Please design the handle of a thumb-operated twelve-channel pipette. Heights are from its lower face, on the plunger axis; "front" is the index finger's side.

From below, the head turns on a journal that rises 13.7 mm from a 16.2 mm flange at −23 mm and tapers upwards from 12.4 to 12.1 mm. An 18 x 1 mm nut thread, from −9 mm to 0, holds it on. Inside, a 19 mm cartridge enters from above, stands at 7 mm and is screwed down from below. Under it a 16.6 mm stop sinks 3 mm until its underside is at 2.5 mm, on an 11.5 mm spring seated at −7 mm. An ejector rod slides 16.5 mm behind the axis, and its foot, with a 23.4 mm bore and 6.8 mm wide recesses around the cartridge's two screws, passes behind the floor. A 10.2 x 19.8 mm window is centred in front at 52.8 mm.

A 7 mm pushrod runs through the floor on the axis. The cartridge's sleeve takes two 2.2 mm screws, 10.1 mm behind the axis and 5.85 mm to each side, and its 6 mm wide latch catches in front under an edge at 10 mm. On top, the lock lever's 3.4 mm wide tab reaches 15.5 mm from the axis, with its underside at 96.5 mm. Seen from behind, it opens by 60° from the right towards the front, and the handle has to stop it there.

Loading tips pushes the flange up with 108 N. The thumb presses down with up to 45 N, held by the index finger. Wiped with 70% ethanol; 8,000 a year.

The handle has to guide the head, seat the cartridge and let one finger hold against the thumb. It is injection moulded in PC-ABS, which is tough if the pipette is dropped; its life under ethanol wipes is to be tested.

Shell, floor and threaded spigot are one piece. Tip loading then goes from the flange straight into the spigot's end, at 108 N / 84 mm² = 1.3 MPa, and not through the nut's thread. The journal bore has 0.06 mm of play over 13.7 mm, so the head can rock only about 0.25°. A slide forms this bore, which keeps the parting line off the running surface.

The shell is about 1.7 to 2.5 mm thick. Its inside widens upwards by at least half a degree, so that the long core draws out. A hook at the top, with about 21 mm of finger room, stops the thumb from pushing the handle down through the hand.

The part in CadQuery (millimetres):

```python
"""Body."""

from math import asin, cos, degrees, radians, sin, tan
import cadquery as cq

DRAFT = 0.6
SLOPE = tan(radians(DRAFT))
SCREW_HEAD = 4.6
SCREW_HOLE = 2.4
BLOW_OUT = 3
PUSHROD_D = 7
SPIGOT_D = 18
SPIGOT_THREAD = 9
SPIGOT_L = 23
SPIGOT_END_D = 16.2
WELL_DEPTH = 7
JOURNAL_D = 12.4
JOURNAL_PLAY = 0.06
BODY_OUT = ((0, 12.2, 21.8), (94.6, 12.5, 24.4))
BODY_IN = ((0, 9.7, 20.1), (100, 10.65, 22.9))
STEP_X, STEP_Z = -12.7, 87.5
BRIM = ((-14, 94.6, 9.7), (-10, 94.6, 11.9), (-5, 94.6, 13.4), (0, 94.6, 14.2), (5, 94.7, 14.4), (10, 94.7, 13.8), (15.5, 94.6, 11.6))  # x, z, half width
HOOK_X, HOOK_Z, HOOK_R, HOOK_T, HOOK_EDGE = 21.5, 80.4, 14, 3.1, 1.1
HOOK = ((90, 9.5), (68, 9.2), (46, 9), (28, 8.4), (14, 7.3), (4, 5.8), (-2, 4.2), (-5, 2.9), (-6.5, 1.8))  # angle, half width
FLARE = ((79, 0, 12, 12), (84, 0.2, 12.4, 12.3), (88.5, 0.8, 12.9, 12.6), (92, 2.3, 14.5, 13), (94.2, 4.6, 16.8, 13.4))  # z, centre x, half length, half width
DISH_X, DISH_Z, DISH_R = 6.5, 103.5, 12
PIP_R, PIP_D, PIP_TOP = 14, 3.6, 98.2
PANEL_X, PANEL_Z, PANEL_W, PANEL_H, PANEL_DEPTH = -1.2, 49, 17.5, 44.5, 0.3
NOTCH_X, NOTCH_Z0, NOTCH_Z1, NOTCH_DEPTH = 7.6, 4, 10, 0.6
FLOOR = 2.5
STOP_FLANGE_D = 16.6
STOP_FLANGE_H = 1.5
SEAT = FLOOR + BLOW_OUT + STOP_FLANGE_H
ANCHOR_R, ANCHOR_ANGLE, ANCHOR_D, ANCHOR_T = 11.7, 150, 6.2, 3  # two screws from below draw the sleeve onto its seat
WINDOW_X, WINDOW_W, WINDOW_H, WINDOW_LEDGE = 10.3, 10.4, 20, 1.4
BAY_Z = 36
LATCH_W = 6
WHEEL_PITCH = 6.5
BAY_H = 3 * WHEEL_PITCH + 0.1
WINDOW_Z = SEAT + BAY_Z + BAY_H / 2
TAB_W = 3.4
LOCK_SWING = 60
FOOT_BORE = 23.4
BLOW_OUT_SPRING = (1, 11.5, 4, 17.5, WELL_DEPTH + FLOOR + BLOW_OUT)


def polar(r, angle, x=0, y=0):
    return x + r * cos(radians(angle)), y + r * sin(radians(angle))


ANCHORS = [polar(ANCHOR_R, s * ANCHOR_ANGLE) for s in (1, -1)]


def spun(*points):
    """Revolves an outline of (radius, z) about Z."""
    return cq.Workplane("XZ").polyline(points).close().revolve(360, (0, 0, 0), (0, 1, 0))


def egg(z, half, reach):
    """The handle's section: round towards the hook, elliptical towards the ejector."""
    return (
        cq.Workplane("XY", origin=(0, 0, z))
        .moveTo(0, -half)
        .threePointArc((half, 0), (0, half))
        .ellipseArc(reach, half, 90, 270)
        .close()
        .val()
    )


def loft(sections, ruled=False):
    return cq.Workplane(obj=cq.Solid.makeLoft(sections, ruled))


def egg_loft(rows, inset=0):
    return loft([egg(z, half - inset, reach - inset) for z, half, reach in rows], ruled=True)


def hook_section(x, z, angle, half):
    """A crowned strip with round edges, square to the hook's line."""
    flat, crown = half - HOOK_EDGE, min(HOOK_T / 2, HOOK_EDGE + (half - HOOK_EDGE) / 6)
    big = (flat ** 2 + crown ** 2 - HOOK_EDGE ** 2) / (2 * (crown - HOOK_EDGE))
    u, v = flat * big / (big - HOOK_EDGE), (big - crown) * HOOK_EDGE / (big - HOOK_EDGE)
    plane = cq.Plane(origin=(x, 0, z), xDir=(0, 1, 0), normal=(sin(radians(angle)), 0, -cos(radians(angle))))
    return (
        cq.Workplane(plane)
        .moveTo(u, v)
        .threePointArc((0, crown), (-u, v))
        .threePointArc((-half, 0), (-u, -v))
        .threePointArc((0, -crown), (u, -v))
        .threePointArc((half, 0), (u, v))
        .close()
        .val()
    )


def cones(points, bottom, top, height):
    """Upright cones standing on z = 0."""
    cone = cq.Solid.makeCone(bottom, top, height)
    return cq.Workplane("XY").pushPoints(points).eachpoint(lambda loc: cone.moved(loc), True)


skin = (
    egg_loft(((NOTCH_Z0 - 1, *BODY_OUT[0][1:]), BODY_OUT[1]), -1)
    .cut(egg_loft(BODY_OUT, PANEL_DEPTH))
    .intersect(
        cq.Workplane("XZ")
        .center(PANEL_X, PANEL_Z)
        .ellipse(PANEL_W / 2, PANEL_H / 2)
        .extrude(20, both=True)
    )
)
notch = (
    cq.Workplane("XY", origin=(NOTCH_X, 0, NOTCH_Z0))
    .box(10, 30, NOTCH_Z1 - NOTCH_Z0, centered=(False, True, False))
    .cut(cq.Workplane("XY").circle(BODY_OUT[0][1] - NOTCH_DEPTH).extrude(NOTCH_Z1))
)

body = egg_loft(BODY_OUT).edges("<Z").fillet(0.5)
body = body.union(loft(
    [hook_section(x, z, 90, half) for x, z, half in BRIM]
    + [hook_section(*polar(HOOK_R, a, HOOK_X, HOOK_Z), a, half) for a, half in HOOK]
))
body = body.union(loft([
    cq.Workplane("XY", origin=(x, 0, z)).ellipse(length, half, rotation_angle=180).val()
    for z, x, length, half in FLARE
]))
body = body.cut(  # step for the ejector button
    cq.Workplane("XZ")
    .polyline([(STEP_X, STEP_Z), (STEP_X + 0.3, STEP_Z + 15), (-30, STEP_Z + 15), (-30, STEP_Z)])
    .close()
    .extrude(20, both=True)
)
body = body.cut(egg_loft(BODY_IN))

well, ledge, seat = STOP_FLANGE_D / 2 + 0.2, FOOT_BORE / 2 - 0.25, BLOW_OUT_SPRING[1] / 2 + 0.3
end, journal, lip = SPIGOT_END_D / 2, (JOURNAL_D + JOURNAL_PLAY) / 2, PUSHROD_D / 2 + 0.4
body = body.union(spun(
    (journal, -SPIGOT_L), (end, -SPIGOT_L), (end + 0.15, -SPIGOT_THREAD), (SPIGOT_D / 2, 0.7 - SPIGOT_THREAD), (SPIGOT_D / 2, 0),
    (ledge, 0), (ledge - 0.1, SEAT), (well + 0.05, SEAT), (well, FLOOR), (seat + 0.1, FLOOR), (seat, -WELL_DEPTH), (lip, -WELL_DEPTH),
    (lip, -SPIGOT_THREAD), (journal - SLOPE * (SPIGOT_L - SPIGOT_THREAD), -SPIGOT_THREAD),
))  # floor and spigot
body = body.union(  # webs from the anchors to the wall
    cq.Workplane("XY")
    .pushPoints([polar(ANCHOR_R, s * (ANCHOR_ANGLE - 18)) for s in (1, -1)])
    .circle(1.7)
    .extrude(SEAT)
)
body = (
    body.union(cones(ANCHORS, ANCHOR_D / 2, ANCHOR_D / 2 - 0.1, SEAT))
    .cut(cones(ANCHORS, SCREW_HEAD / 2, SCREW_HEAD / 2 - 0.05, SEAT - ANCHOR_T))
    .cut(cq.Workplane("XY").pushPoints(ANCHORS).circle(SCREW_HOLE / 2).extrude(SEAT))
)
body = body.cut(skin).cut(notch)
body = body.cut(  # opening for the sleeve's latch
    cq.Workplane("XY", origin=(NOTCH_X, 0, SEAT))
    .box(10, LATCH_W + 0.6, NOTCH_Z1 - SEAT, centered=(False, True, False))
)
for x, width in ((WINDOW_X, WINDOW_W), (NOTCH_X, WINDOW_W - 2 * WINDOW_LEDGE)):
    body = body.cut(
        cq.Workplane("XY", origin=(x, 0, WINDOW_Z))
        .box(10, width, WINDOW_H, centered=(False, True, True))
    )
body = body.cut(cq.Workplane("XY", origin=(DISH_X, 0, DISH_Z)).sphere(DISH_R))  # thins the root of the hook
pip = polar(PIP_R, LOCK_SWING - 90 + degrees(asin((TAB_W + PIP_D) / 2 / PIP_R)))
body = body.union(  # stops the opened lock
    cq.Workplane("XY", origin=(*pip, PIP_TOP)).circle(PIP_D / 2).extrude(-5)
)
body = body.edges(">Z").fillet(0.6)

result = body
```
